- Holds the battery of an indoor robot on its chassis. The pack slides in from behind together with this part.
- Pack: 160 long (fore and aft), 250 wide, 105 high, 6.5 kg, edges chamfered by 3.
- Datum: chassis top, under the pack's centre. The chassis has two M6 threads, 143 to each side.
- A hold-down strap, 40 wide, passes over the pack from side to side. Its feet lie on this part at the same two threads and share their screws.
- A column's foot stands 90 ahead of the datum. A deck lies 116 above it.
- Load: shocks of 1 g forward or back from sills and sudden stops, so 64 N.
- The pack is changed every few years, by one person.
- Yearly need: 20.

The chassis carries the weight, so the tray only has to locate the pack and stop it from sliding. I cut it from 1.52 mm mild steel by laser and fold it twice. It is zinc plated.

The floor is 250 wide, with a lip folded up at front and rear. The lips stand 160.4 apart inside and are 25 high. If the whole 64 N pushed at a lip's top edge, the bend would see 64 × 23.5 / 96 = 16 MPa. The inside bend radius is about 1.5, so the pack's chamfered edges clear it.

Sideways the strap holds the pack, and the sides stay open. Two tongues, 40 wide like the strap, run out to 153 from the centre. Each has a hole of 6.6 at 143, where one M6 screw clamps strap and tray together.

The front lip ends 82 ahead of the centre, 8 short of the column's foot. At 1.5 the floor costs little of the height under the deck.

The model, in CadQuery:

```python
"""Battery tray."""

import cadquery as cq

CLEARANCE = {2.5: 2.9, 3: 3.4, 3.5: 3.9, 4: 4.5, 5: 5.5, 6: 6.6, 8: 9}
BATTERY = dict(length=160, width=250, sheet=1.52, strap=40, bolt=143)

b = BATTERY
t = b["sheet"]
inside = b["length"] + 2 * 0.2

channel = (
    cq.Workplane("XY")
    .box(inside + 2 * t, b["width"], 25, centered=(True, True, False))
    .edges("|Y and <Z")
    .fillet(2 * t)
)
space = (
    cq.Workplane("XY", origin=(0, 0, t))
    .box(inside, b["width"], 25, centered=(True, True, False))
    .edges("|Y and <Z")
    .fillet(t)
)
strap = (
    cq.Workplane("XY")
    .rect(b["strap"], 2 * b["bolt"] + 20)
    .extrude(t)
    .edges("|Z")
    .fillet(4)
    .faces(">Z")
    .workplane(origin=(0, 0, t))
    .pushPoints([(0, b["bolt"]), (0, -b["bolt"])])
    .hole(CLEARANCE[6])
)
tray = channel.cut(space).union(strap)

result = tray
```
